All supplies of a robot enter through a window in the rear of its cast base. Please lay out the plate that closes it, 600 a year.

From the base's centreline and the underside of its feet: the window spans ±290 mm and 44 to 160 high. Eight M6 threads lie at ±100 and ±300, at heights 28 and 176.

Outside it carries two power sockets of size 24B (flange 140 × 43, cut-out 112 × 35, four M4 at ±65 and ±16), one M20 × 1.5 signal socket and two M16 × 1.5 air fittings. Inside go two circuit boards, 160 × 84, each on six M3 standoffs at 0, ±75 and ±37, and a battery with a 30 × 84 foot and two M4 screws 72 apart. A sheet wall with two M4 screws, 64 apart, must part the measuring board from the power sockets.

Plugs are pulled by hand. The whole set should be wired on the bench. Dusty hall.

Width is scarce. Boards, battery, sockets and fittings need nearly all of the 580 mm window, so I put them in one row. From one end come the signal socket and air fittings, one over the other, then the battery, the measuring board, the wall, the two power sockets one over the other, and the second board. Battery and measuring board are 3 mm apart.

The plate is flat S235, 624 × 176 mm, cut by laser with both socket windows and the eight 7 mm fixing holes. It needs no bends.

At 6.35 mm thick it holds threads itself, so power sockets, battery, wall and boards are screwed on at the bench without nuts: about nine turns for an M4 and twelve for an M3. The fine M20 and M16 threads get only about four turns, so their fittings also have lock nuts behind. The tapped holes follow in a jig, because the boards' screws must line up.

CAD program (FreeCAD, mm):

```python
"""Connector plate: x across the base from its centreline, y up from the underside of its feet, z into the base from the plate's outer face."""

import math
import FreeCAD as App
import Part
from FreeCAD import Vector

Z = Vector(0, 0, 1)


def oblong(u0, u1, v0, v1, r):
    k = r * (1 - math.sqrt(0.5))
    edges = [
        Part.LineSegment(Vector(u0 + r, v0, 0), Vector(u1 - r, v0, 0)),
        Part.Arc(Vector(u1 - r, v0, 0), Vector(u1 - k, v0 + k, 0), Vector(u1, v0 + r, 0)),
        Part.LineSegment(Vector(u1, v0 + r, 0), Vector(u1, v1 - r, 0)),
        Part.Arc(Vector(u1, v1 - r, 0), Vector(u1 - k, v1 - k, 0), Vector(u1 - r, v1, 0)),
        Part.LineSegment(Vector(u1 - r, v1, 0), Vector(u0 + r, v1, 0)),
        Part.Arc(Vector(u0 + r, v1, 0), Vector(u0 + k, v1 - k, 0), Vector(u0, v1 - r, 0)),
        Part.LineSegment(Vector(u0, v1 - r, 0), Vector(u0, v0 + r, 0)),
        Part.Arc(Vector(u0, v0 + r, 0), Vector(u0 + k, v0 + k, 0), Vector(u0 + r, v0, 0)),
    ]
    return Part.Face(Part.Wire([e.toShape() for e in edges]))


def drill(part, *patterns):
    """Cuts holes into the part being built."""
    return part.cut([Part.makeCylinder(d / 2, THICK + 2, Vector(x, y, -1))
                     for points, d in patterns for x, y in points])


CONNECTOR_SCREWS = [(y, z) for y in (-300, -100, 100, 300) for z in (28, 176)]

THICK = 6.35
PANEL_SOCKETS, SIGNAL_SOCKET, AIR_INLETS = [(45, 134), (45, 70)], (-266, 136), [(-266, 101), (-266, 68)]
SOCKET_WINDOW = (112, 35)
SOCKET_SCREWS = [(x, y) for x in (-65, 65) for y in (-16, 16)]
BATTERY_AT = (-231, 102)
BATTERY_SCREWS = [(0, -36), (0, 36)]
BOARD_SCREWS = [(x, y) for x in (-75, 0, 75) for y in (-37, 37)]
BOARD_SPOTS = {"Measurement board": (-133, 102), "Brake board": (200, 102)}
PARTITION_SCREWS = [(-42, 70), (-42, 134)]
# Tapped right through, at the thread's nominal diameter
CONNECTOR_HOLES = {
    "sockets": ([(x + u, y + v) for x, y in PANEL_SOCKETS for u, v in SOCKET_SCREWS], 4),
    "signal": ([SIGNAL_SOCKET], 20),
    "air": (AIR_INLETS, 16),
    "battery": ([(BATTERY_AT[0] + u, BATTERY_AT[1] + v) for u, v in BATTERY_SCREWS], 4),
    "partition": (PARTITION_SCREWS, 4),
    "boards": ([(x + u, y + v) for x, y in BOARD_SPOTS.values() for u, v in BOARD_SCREWS], 3)}

blank = oblong(-312, 312, 14, 190, 6).extrude(Z * THICK)
width, height = SOCKET_WINDOW
windows = [oblong(x - width / 2, x + width / 2, y - height / 2, y + height / 2, 3) for x, y in PANEL_SOCKETS]
piece = blank.cut([window.extrude(Z * (THICK + 2)).translated(Z * -1) for window in windows])
piece = drill(piece, (CONNECTOR_SCREWS, 7), *CONNECTOR_HOLES.values())

result = piece
Part.show(result)
```
